A cable chain lies in a long tray beside a gantry. This bracket carries the tray's rear end from the gantry's rear post; the shop needs 400 a year.

Datum: the post's rear face, the deck's top, and the guide shaft's axis, with x outward.

- The post is 32 mm wide, centred on x = 0. It has M4 threads in its rear face at x = −6 and 8, 29 mm up.
- The tray's underside lies 55 mm up. Its two M3 screws come from above at x = 51 and 69, 8 mm in front of the rear face.
- A belt pulley, 23.4 mm across, turns between x = 18 and 46. Its axis is 12 mm in front of the rear face and 40 mm up.
- Load: 10 N down at x = 60, with a little shaking as the chain rolls.
- The tray's screws must hold without a loose nut.

The pulley leaves two ways past it: behind and above. A flat plate lies on the post's rear face and runs outward behind the pulley, and a flange along its top turns forward over it to carry the tray. One 2 mm stainless sheet with one bend does both, and needs no paint.

The gaps are tight. The pulley's flanges pass 0.3 mm from the plate and 1.3 mm under the top flange, so the plate must stay flat. The top flange starts 4 mm outside the post.

The load's moment, 10 × 59 = 590 N mm, on screws 14 mm apart gives 42 N each. The plate's lower edge rises toward the outer end, where less depth is needed. Two 4.2 mm holes in the top flange take pressed-in M3 nuts.

CAD program (build123d, mm):

```python
"""Rear tray bracket."""

from build123d import *

X = Vector(1, 0, 0)
Y = Vector(0, 1, 0)
Z = Vector(0, 0, 1)
CUT = Mode.SUBTRACT
CLEAR = {2: 2.4, 2.5: 2.9, 3: 3.4, 4: 4.5, 5: 5.5}
CLINCH = {3: (4.2, 6.3, 1.5), 4: (5.4, 7.9, 2), 5: (6.4, 8.7, 2)}  # shank, body, height
SHELL_TOP = 172
DECK = 10
DECK_TOP = SHELL_TOP + DECK
Y_SHAFT_X = 270
BRACKET_SCREWS = [(-6, 29), (8, 29)]
Y_CHAIN_X = 330
Y_TRAY_Z = 237
Y_TRAY_SCREWS = (-9, 9)
BRACKET_SHEET = 2


def facing(point, way, x_way=None):
    """A place at point whose z axis runs along way."""
    return Plane(point, x_dir=x_way, z_dir=way).location


def outline(plane, corners):
    """A sketch through corners (u, v), or (u, v, radius) where one is rounded."""
    with BuildSketch(plane) as sketch:
        Polygon(*[c[:2] for c in corners], align=None)
        for c in corners:
            if len(c) > 2 and c[2]:
                fillet(sketch.vertices().sort_by_distance((*c[:2], 0))[0], c[2])
    return sketch.sketch


def prism(axis, start, end, corners, mode=Mode.ADD):
    """Extrudes an outline along x (corners in y, z), y (in x, z) or z (in x, y)."""
    plane, way = {"x": (Plane.YZ.offset(start), X), "y": (Plane.XZ.offset(-start), Y), "z": (Plane.XY.offset(start), Z)}[axis]
    extrude(outline(plane, corners), end - start, dir=way, mode=mode)


def rounds(d, points, way, length, mode=Mode.ADD):
    with Locations(*[facing(p, way) for p in points]):
        Cylinder(d / 2, length, align=(Align.CENTER, Align.CENTER, Align.MIN), mode=mode)


def bent(axis, start, end, line, thickness, radius=None):
    """Bent sheet: one face follows line, the metal lies on its right. A third number is a bend's outer radius."""
    points = [Vector(*p[:2]) for p in line]
    rights = [(b - a).normalized().cross(Z) for a, b in zip(points, points[1:])]
    near, far = [], []
    for i, p in enumerate(points):
        a, b = rights[max(i - 1, 0)], rights[min(i, len(rights) - 1)]
        q = p + (a + b) * (thickness / (1 + a.dot(b)))
        outer = line[i][2] if len(line[i]) > 2 else (radius or thickness) + thickness
        radii = (0, 0) if i in (0, len(rights)) else (outer, outer - thickness) if a.cross(b).Z < 0 else (outer - thickness, outer)
        near.append((p.X, p.Y, radii[0]))
        far.append((q.X, q.Y, radii[1]))
    prism(axis, start, end, near + far[::-1])


def hand(k, line):
    """The line of a bent sheet as it is (k = 1), or mirrored (k = -1)."""
    return [(k * p[0], *p[1:]) for p in line][::k]


def pierce(d, points, way, depth):
    """Holes that are cut like an outline, by laser or end mill."""
    rounds(d, points, way, depth, CUT)


def on_y(y, points):
    return [(p[0], y, p[1]) for p in points]


k = 1

t, top = BRACKET_SHEET, Y_TRAY_Z - DECK_TOP
reach = Y_CHAIN_X - Y_SHAFT_X
with BuildPart() as p:
    prism("y", 0, k * t, [(-13, 23, 4), (48, 23, 8), (reach + 17, top - 8), (reach + 17, top - 5), (20, top - 5), (12, 38, 3), (-13, 38, 4)])
    bent("x", 20, reach + 17, hand(-k, [(-t, top - 6), (-t, top), (15, top)]), t)
    pierce(CLEAR[4], on_y(0, BRACKET_SCREWS), Y * k, t)
    pierce(CLINCH[3][0], [(reach + x, -k * 8, top) for x in Y_TRAY_SCREWS], -Z, t)

result = p.part
```
